Inside each handle rail of a vacuum lifter, air must pass from a block at the front to a hose further back, beside a sliding plug that would chafe a hose. Design a rigid line.

Datum: the block's back face, on the rail's axis.

- Block: a female G1/8 port, 22.7 to the side and 7 above the axis, facing back.
- Plug: 32.8 in diameter, on the axis. It sweeps everything from 0 to 366 behind the face.
- Rail: its inner side wall is 30.5 from the axis.
- Far end: a push-in fitting with a female G1/8 thread for 8 x 6 hose. Its body is 13.5 across, takes 6 of thread and extends 18 beyond it. Fitters reach it through a window that starts 392 behind the face.

The line sees up to 90 kPa of vacuum, and on one side wet air from the stone. Make 600 a year.

A straight tube is enough, since port and fitting can share one line. At 22.7 and 7 that line is 23.75 from the rail's axis. A 10 mm tube there clears the plug by 23.75 - 16.4 - 5 = 2.35 mm and the wall by 2.8.

The fitting is thicker. Beside the plug it would have only 0.6 mm, so it must start behind the plug's travel. The tube is therefore 368 long between its threads, 2 past the plug's last position, and the fitting's mouth comes out at 368 + 6 + 18 = 392, just where the window begins.

I cut it from 6061 aluminium tube, which does not rust in wet air, and turn a G1/8 thread 6 long on each end. That thread is 9.73 across, so the 10 mm tube needs hardly any turning down. The bore of 6 equals the hose's, so the pipe is no narrower than what follows. It fits either way round.

A G thread is parallel and does not seal by itself, and the pipe has no shoulder for a washer, so both ends go in with thread sealant. Use one that sets, and hold the pipe parallel to the rail until it has: the thread has some play, and a lean of only 0.37 degrees (2.35 mm in 366) would bring the pipe against the plug at the back of its travel.

CAD program (FreeCAD, mm):

```python
"""Vacuum pipe."""

import FreeCAD as App
import Part
from FreeCAD import Vector

UP = Vector(0, 0, 1)
ORIGIN = Vector(0, 0, 0)
G18 = (9.73, 0.907)
VACUUM_PIPE_D, VACUUM_PIPE_BORE, VACUUM_PIPE_L = 10, 6, 368  # between its threads
FITTING_THREAD = {G18: 6}


def turned(*profile):
    """Revolves (diameter, height) about z."""
    points = [Vector(diameter / 2, 0, z) for diameter, z in profile]
    face = Part.Face(Part.makePolygon(points + points[:1]))
    return face.revolve(ORIGIN, UP, 360)


def make_vacuum_pipe():
    """Leads the vacuum past the whole travel of the lock plug, 2.3 clear of it, to a fitting that is reached through the rail's window.

    The origin is on the pipe's own axis, at the block's back face, and z points back.
    """
    thread = FITTING_THREAD[G18]
    end = [(VACUUM_PIPE_BORE, -thread), (G18[0] - 1.2, -thread), (G18[0], 0.6 - thread), (G18[0], 2), (VACUUM_PIPE_D, 2.5)]
    return turned(*end, *[(diameter, VACUUM_PIPE_L - z) for diameter, z in end[::-1]])


result = make_vacuum_pipe()
Part.show(result)
```
